In a pneumatic rotary actuator, a toothed bar joins two pistons in a 100 mm bore and turns a pinion, carrying 7.85 kN along the bore and 2.9 kN away from the pinion in grease. With the pinion's axis crossing the bore's axis at the origin, the pinion has 14 teeth of module 3, 20 degrees, shifted by 0.3, is 48 mm wide and slides in along its own axis at assembly; the group travels 33.5 mm each way, and no piston may come nearer than 31 mm to the pinion's axis. Each piston bolts to an end by two M10 screws 20 mm apart, reaching 18 mm in, and two 6 mm dowels 46 mm apart, all on one line parallel to the pinion's axis and 34 mm from the bore's axis; two sliders, centred 44 mm each side of the middle, rest on a flat 46 mm from that axis, each on two 3 mm pins 24 mm apart. The need is 3,000 a year.

The pistons set the length: 130 mm puts each end 65 - 33.5 = 31.5 mm from the pinion's axis at full travel. I mill it from C45 bar, cut 11 gaps and harden only the teeth. The ends and back stay soft, because dowels and pins are pressed there.

The section is stepped. The teeth are 40 mm wide, within the pinion's 48. The back is 60 mm wide to give the screws and the piston joint a broad face, and its edges are bevelled at 30 degrees to clear the round bore. The pitch line lies 21.9 mm from the axis, to suit the shifted pinion.

The M10 threads are 21 mm deep for the 18 mm of screw. Dowel holes are reamed 5.98 mm for a press fit.

The pinion arrives sideways, so a round cutter opens each gap at the upper end and leaves the teeth pointed. They find the pinion's gaps without being forced.

CAD program (FreeCAD, mm):

```python
"""Rack. About the bore's axis; the teeth point to -y."""

import FreeCAD as App
import Part
from FreeCAD import Vector
from math import pi, radians, tan

TAP_DRILL = {2.5: 2.05, 4: 3.3, 10: 8.5, 12: 10.2}
DRILL_POINT = 118
BREAK = 0.5  # lead-in chamfers
THREAD_MOUTH = 0.3
CUTTER_CORNER = 0.75  # root radius of milled steps in steel
MODULE, TEETH, PRESSURE_ANGLE, SHIFT = 3, 14, 20, 0.3
BACKLASH = 0.1  # off the teeth of each, pinion and rack
ROOT_RADIUS = 0.3 * MODULE
PITCH_RADIUS = MODULE * TEETH / 2
TOOTH_PITCH = pi * MODULE
ADDENDUM, DEDENDUM = MODULE, 1.25 * MODULE
RACK_LINE = PITCH_RADIUS + SHIFT * MODULE
RACK_LENGTH, RACK_WIDTH, RACK_FACE, RACK_GAPS = 130, 60, 40, 11
RACK_TIP, RACK_STEP, RACK_BACK = RACK_LINE - ADDENDUM, 27, 46  # from the bore's axis
RACK_BEVEL, RACK_BEVEL_ANGLE = 12, 30  # the back's edges fall away from the bore
RACK_FLANK = RACK_BACK - RACK_BEVEL * tan(radians(RACK_BEVEL_ANGLE))
FUNNEL_DIA, FUNNEL_AT, FUNNEL_DEPTH = 9.5, RACK_FACE / 2 + 2, 6.5  # the teeth are pointed at the end where the pinion slides in
TIE_OFFSET = 34
TIE_PITCH = 20
TIE_THREAD, TIE_DRILL = 21, 25
DOWEL_DIA = 6
DOWEL_PITCH = 46
DOWEL_TIGHT = DOWEL_DIA - 0.02
DOWEL_CORE = 5.8
DOWEL_REAM, DOWEL_DRILL = 9, 10
SLIDER_PITCH = 88
PIN_DIA, PIN_LENGTH, PIN_PITCH, PIN_PROUD = 3, 10, 24, 2.5
SLIDERS = [-SLIDER_PITCH / 2, SLIDER_PITCH / 2]
SLIDER_PINS = [(-PIN_PITCH / 2, 0), (PIN_PITCH / 2, 0)]
TIES = [(s * TIE_PITCH / 2, TIE_OFFSET) for s in (-1, 1)]
DOWELS = [(s * DOWEL_PITCH / 2, TIE_OFFSET) for s in (-1, 1)]


def point_length(dia, angle=DRILL_POINT):
    return dia / 2 / tan(radians(angle / 2))


def polygon(points):
    return Part.Face(Part.makePolygon(points + points[:1]))


def turned(profile):
    """The solid that the (radius, z) outline sweeps about z."""
    return polygon([Vector(r, 0, z) for r, z in profile]).revolve(Vector(0, 0, 0), Vector(0, 0, 1), 360)


def tapped_hole(dia, thread, drilled, core=None):
    """A blind tapped hole below z = 0, with its countersink and the drill's point."""
    r, c = dia / 2, (core or TAP_DRILL[dia]) / 2
    return turned([(0, 0), (r + THREAD_MOUTH, 0), (r, -THREAD_MOUTH), (r, -thread), (c, -thread), (c, -drilled), (0, -drilled - point_length(2 * c))])


def dowel_hole(dia):
    """A blind reamed hole below z = 0, with its lead-in and the drill's point."""
    r, c = dia / 2, DOWEL_CORE / 2
    return turned([(0, 0), (r + BREAK, 0), (r, -BREAK), (r, -DOWEL_REAM), (c, -DOWEL_REAM), (c, -DOWEL_DRILL), (0, -DOWEL_DRILL - point_length(DOWEL_CORE))])


def placed(hole, mouth, outward):
    """The hole with its mouth at a point of the face that looks outward."""
    return hole.transformed(App.Placement(mouth, App.Rotation(Vector(0, 0, 1), outward)).toMatrix())


half, face, slope = RACK_WIDTH / 2, RACK_FACE / 2, tan(radians(PRESSURE_ANGLE))
side = [(RACK_TIP, face), (RACK_STEP, face), (RACK_STEP, half), (RACK_FLANK, half), (RACK_BACK, half - RACK_BEVEL)]
width = TOOTH_PITCH / 4 + BACKLASH / 2

section = polygon([Vector(-RACK_LENGTH / 2, y, z) for y, z in [(y, -z) for y, z in side] + side[::-1]])
rack = section.extrude(Vector(RACK_LENGTH, 0, 0))
corners = [e for e in rack.Edges
           if abs(e.CenterOfMass.y - RACK_STEP) < 1e-3 and abs(abs(e.CenterOfMass.z) - face) < 1e-3]
rack = rack.makeFillet(CUTTER_CORNER, corners)

root = RACK_LINE + DEDENDUM
gap = polygon([Vector(width + ADDENDUM * slope, RACK_TIP, -face), Vector(width - DEDENDUM * slope, root, -face),
               Vector(DEDENDUM * slope - width, root, -face), Vector(-width - ADDENDUM * slope, RACK_TIP, -face)])
gap = gap.extrude(Vector(0, 0, RACK_FACE))
roots = [e for e in gap.Edges if abs(e.CenterOfMass.y - root) < 1e-3 and abs(e.CenterOfMass.z) < 1e-3]
gap = gap.makeFillet(ROOT_RADIUS, roots)

gap_places = [(i - (RACK_GAPS - 1) / 2) * TOOTH_PITCH for i in range(RACK_GAPS)]
for x in gap_places:
    rack = rack.cut(gap.translated(Vector(x, 0, 0)))
for x in gap_places:
    rack = rack.cut(Part.makeCylinder(FUNNEL_DIA / 2, FUNNEL_DEPTH, Vector(x, RACK_TIP, FUNNEL_AT), Vector(0, 1, 0)))

holes = []
for s in (-1, 1):
    for z, y in TIES:
        holes.append(placed(tapped_hole(10, TIE_THREAD, TIE_DRILL), Vector(s * RACK_LENGTH / 2, y, z), Vector(s, 0, 0)))
    for z, y in DOWELS:
        holes.append(placed(dowel_hole(DOWEL_TIGHT), Vector(s * RACK_LENGTH / 2, y, z), Vector(s, 0, 0)))

depth = PIN_LENGTH - PIN_PROUD
pin_hole = turned([(0, 0), (PIN_DIA / 2 + BREAK, 0), (PIN_DIA / 2, -BREAK), (PIN_DIA / 2, -depth), (0, -depth - point_length(PIN_DIA))])
for slider in SLIDERS:
    for x, z in SLIDER_PINS:
        holes.append(placed(pin_hole, Vector(slider + x, RACK_BACK, z), Vector(0, 1, 0)))

for hole in holes:
    rack = rack.cut(hole)

result = rack.removeSplitter()
Part.show(result)
```
